An exhaust fan keeps a gas cabinet slightly below room pressure. Its window hatch has to close tightly, so that air enters only through the intakes.

Sizes are from the hatch's centre, seen from the front.
- Hatch: flat steel, 542 x 492, hinged on the left and held by a single cam latch on the right.
- Seat: a flat steel ring behind the hatch. Its opening is 510 x 470, centred 7 to the right, and none of it may be covered, because the open hatch is an air inlet of set speed.
- Gap between seat and shut hatch: 5 mm, or 4 when somebody leans on it.
- Hinge leaf: lies on the seat out to 258.5 left of the centre.
- Door skin: surrounds the seat with a cut-out of 553 x 503.
- Indoors, 5 to 40 °C.
- Quantity: 200 a year.

A single cam holds the whole free side, so the seal must yield easily. I chose soft sponge 7 mm thick. In the 5 mm gap it is squeezed by 2, or 29 %, and by 3 when the hatch is pushed in. That also takes up some unevenness in a welded door.

The ring is cut in one piece with a steel-rule die, so no corner has a joint that could open, and it is glued to the seat. Its inside follows the 510 x 470 opening exactly and takes nothing from the air inlet.

Outside, it stays 0.5 inside the door's cut-out on three sides. On the left it ends 1 mm short of the hinge leaf, which would otherwise hold the sponge off the seat. This leaves strips 9.5 wide at the hinge, 14 at the latch and 16 above and below. The hatch covers 9 mm of the strip at the latch and 11 mm of those above and below.

CAD program (CadQuery, mm):

```python
"""Hatch gasket."""

import cadquery as cq

WALL = 3
HATCH_HINGE = dict(knuckle=5, t=1, leaf=15, length=480, knuckles=16, screw=3, row=9.5, screws=4)
HATCH_W = 542
HATCH_H = 492
HATCH_GAP = 5.5
HATCH_AXIS = (-HATCH_W / 2 - HATCH_HINGE["knuckle"] / 2, WALL - HATCH_HINGE["knuckle"] / 2)
HATCH_CLEAR, HATCH_CLEAR_X, HATCH_GASKET_T = (510, 470), 7, 7  # soft sponge, squeezed by 2


def grown(size, by):
    return size[0] + 2 * by, size[1] + 2 * by


w, h = grown((HATCH_W, HATCH_H), HATCH_GAP - 0.5)
left = HATCH_AXIS[0] + HATCH_HINGE["leaf"] + 1

pocket = (
    cq.Workplane("XY")
    .center(HATCH_CLEAR_X, 0)
    .rect(*HATCH_CLEAR)
    .extrude(HATCH_GASKET_T)
    .edges("|Z")
    .fillet(5)
)
gasket = (
    cq.Workplane("XY")
    .center((w / 2 + left) / 2, 0)
    .rect(w / 2 - left, h)
    .extrude(HATCH_GASKET_T)
    .edges("|Z")
    .fillet(3)
    .cut(pocket)
)

result = gasket
```
